Each steered wheel of a robot turns on a kingpin fixed under a welded steel tube frame. We need the seat that joins the two, 400 a year. Put the origin on the kingpin's axis, x fore and aft, y outboard. Tubes 30 high have their faces at x = ±55, a rail has its face at y = −37, and the tubes end at y = 45. The kingpin has a flange of 76 diameter that bolts up from below, level with the tubes' undersides, a 25 mm spigot 5 long, and six M8 threads on a 29 radius, the first on the x axis. Two steel stop blocks, 10 radially by 20, pass through at a 45 radius, at 152° and −22° from x, and take up to 4.9 kN. Driving over a kerb, the wheel puts up to 374 N m into the kingpin, and steering can turn that moment fore and aft or sideways.

Fixed on three sides and loaded in the middle, this is a flat plate that fills the pocket: 110 × 82 mm, 6 mm S355, welded to both tubes and the rail. Its lower face is level with the tubes, so the flange seats on it. The flange reaches 1 mm past the plate's edge under the rail, so the weld there is ground flush; the stop blocks stand 2 mm from the flange and get no bead underneath on that side.

The flange covers most of it. What bends is the 17 mm strip between flange and tube. Fore and aft, the moment puts 374/0.11 = 3.4 kN on each edge, which is 58 N m in the strip. Beside a stop block's slot about 59 mm of width is left, so the stress is near 160 MPa against 355. Sideways is worse, since the outboard edge is free. The rail's weld works against the outboard 45 mm of both tubes' welds, whose middle is 60 mm away, so 374/0.06 = 6.2 kN puts 106 N m into the two strips there. One slot leaves them 67 mm of width together, and the stress is near 260 MPa, still below 355.

The slots are 0.3 mm larger than the blocks, which locates them for welding. The outline and slots are laser-cut. The 25 mm bore is reamed and the six 9 mm holes are drilled only after the frame is welded, because that heat would shift a kingpin seated earlier.

The model, in CadQuery:

```python
"""Corner plate."""

import cadquery as cq

CLEAR = {3: 3.4, 4: 4.5, 5: 5.5, 6: 6.6, 8: 9, 10: 11}  # ISO 273 medium
KINGPIN_Y = 205
TOE_OUT, TOE_IN = 40, 90
TUBE = 30
RAIL_W, RAIL_Y = 60, 138  # the rails run unbroken past both kingpins and take the wheels' driving moments
RAIL_OUT = RAIL_Y + RAIL_W / 2
CROSS_GAP = 70
CROSS_L = 500
PLATE_T, PLATE_W = 6, 2 * CROSS_GAP - TUBE
PLATE_OUT, PLATE_IN = CROSS_L / 2 - KINGPIN_Y, KINGPIN_Y - RAIL_OUT
KINGPIN_SPIGOT_D = 25
KINGPIN_SCREW_R = 29
STOP_R = 45
STOP_BLOCK, STOP_MARGIN = (10, 20, 30), 22  # a stop pin, which steers with the wheel, meets a block 2.5 degrees past the steering's range
STOP_ANGLES = (90 + TOE_OUT + STOP_MARGIN, 90 - TOE_IN - STOP_MARGIN)  # straight ahead, the pin points outboard

STUB_L = PLATE_IN + PLATE_OUT

plate = (
    cq.Workplane("XY")
    .box(PLATE_W, STUB_L, PLATE_T)
    .translate((0, (PLATE_OUT - PLATE_IN) / 2, 0))
)
for angle in STOP_ANGLES:
    plate = plate.cut(
        cq.Workplane("XY")
        .box(STOP_BLOCK[0] + 0.3, STOP_BLOCK[1] + 0.3, PLATE_T)
        .translate((STOP_R, 0, 0))
        .rotate((0, 0, 0), (0, 0, 1), angle)
    )
plate = (
    plate.faces(">Z").workplane(origin=(0, 0, 0))
    .hole(KINGPIN_SPIGOT_D)
    .faces(">Z").workplane(origin=(0, 0, 0))
    .polarArray(KINGPIN_SCREW_R, 0, 360, 6)
    .hole(CLEAR[8])
)

result = plate
```
